At each corner of a robot's base a 28 mm plastic roller runs along a fence. Its upright axle, 6 mm in diameter, is already held above the roller. Please design the lower support; four a year, two for each hand.

Take the axle as datum, with distances inboard first and then along the robot towards its near end.
- The support lies against the flat undersides of two 25 mm square rails. The side rail's centre line runs 32.5 mm inboard. The corner rail leaves it level with the axle, turning 50 degrees inward.
- The undersides have 3.3 mm holes at (32.5, -31), (32.5, -13) and (51.9, 15.2).
- The roller's lower face is 0.25 mm above the undersides' level.

The fence pushes inboard, with 65 N reaching this support. Only the roller may touch the fence.

The load lies in the plane of the rails' undersides, so a flat plate carries it without bending. I choose 2 mm 5052, laser-cut. With no folds and no countersinks, one shape is simply turned over for the other hand.

The axle hole is 6.1 mm. Bearing pressure is 65 / (6 x 2) = 5.4 MPa, which is little for this alloy.

The eye ends 10 mm outside the axle's centre. The roller's rim is at 14 mm, so the plate stays 4 mm back from the fence.

Two of the rivets sit in the side rail and the third in the corner rail. That triangle stops the ear from turning when the roller is dragged along the fence, and ties the two rails together below their joint. The tail along the corner rail is 18 mm wide, inside the tube's 25 mm.

CAD program (FreeCAD, mm):

```python
"""Roller ear. The lower prong of a guide roller's fork; it is turned over for the other hand.

The origin is the middle of the robot, with x outboard and y towards the near end, so the axle stands at (328, 226).
As drawn, the face on z = 2 lies against the rails.
"""

import math
import FreeCAD as App
import Part
from FreeCAD import Vector

Z = Vector(0, 0, 1)


def tan(degrees):
    return math.tan(math.radians(degrees))


TUBE = 25  # frame tube
SHEET = 2  # thickness of the plate
RIVET_HOLE = 3.3
HALF_W, HALF_L, END_HALF, CORNER = 308, 360, 154, 40  # octagon: half width, half length, half an end rail, angle of the diagonals
SIDE_HALF = HALF_L - (HALF_W - END_HALF) * tan(CORNER)
END_Y, SIDE_X = HALF_L - TUBE / 2, HALF_W - TUBE / 2
END_MITRE, SIDE_MITRE = CORNER / 2, 45 - CORNER / 2
DIAGONAL_FROM = Vector(END_HALF - TUBE / 2 * tan(END_MITRE), END_Y, 0)
DIAGONAL_TO = Vector(SIDE_X, SIDE_HALF - TUBE / 2 * tan(SIDE_MITRE), 0)
GUIDE_ROLLER_AT = (328, 226)
EAR_R = 10

DIAGONAL_MID = (DIAGONAL_FROM + DIAGONAL_TO) * 0.5
DIAGONAL_WAY = (DIAGONAL_TO - DIAGONAL_FROM).normalize()
EAR_RIVETS = [Vector(SIDE_X, 195, 0), Vector(SIDE_X, 213, 0), DIAGONAL_MID + DIAGONAL_WAY * 70]


def drill(piece, points, d):
    """Holes through the plate at points."""
    return piece.cut([Part.makeCylinder(d / 2, SHEET + 2, p - Z) for p in points])


def round_corners(piece, radius, wanted):
    """Rounds the upright edges whose x satisfies wanted."""
    edges = [e for e in piece.Edges if e.BoundBox.ZLength > SHEET / 2 and wanted(e.CenterOfMass.x)]
    return piece.makeFillet(radius, edges)


(x, y), corner = GUIDE_ROLLER_AT, DIAGONAL_MID + DIAGONAL_WAY * 62
across = Z.cross(DIAGONAL_WAY) * 9
points = [Vector(SIDE_X - 9, 187, 0), Vector(HALF_W, 187, 0), Vector(HALF_W, y - 16, 0),
          Vector(x + EAR_R, y - EAR_R, 0), Vector(x + EAR_R, y + EAR_R, 0), Vector(SIDE_X, y + EAR_R, 0),
          corner + across, corner - across, Vector(SIDE_X - 9, y - 5, 0)]
ear = Part.Face(Part.makePolygon(points + points[:1])).extrude(Z * SHEET)
ear = round_corners(ear, 3, lambda ex: ex < x + EAR_R - 0.01)
ear = round_corners(ear, 8, lambda ex: ex > x + EAR_R - 0.01)  # around the axle
ear = drill(ear, EAR_RIVETS, RIVET_HOLE)
ear = drill(ear, [Vector(x, y, 0)], 6.1)

result = ear
Part.show(result)
```
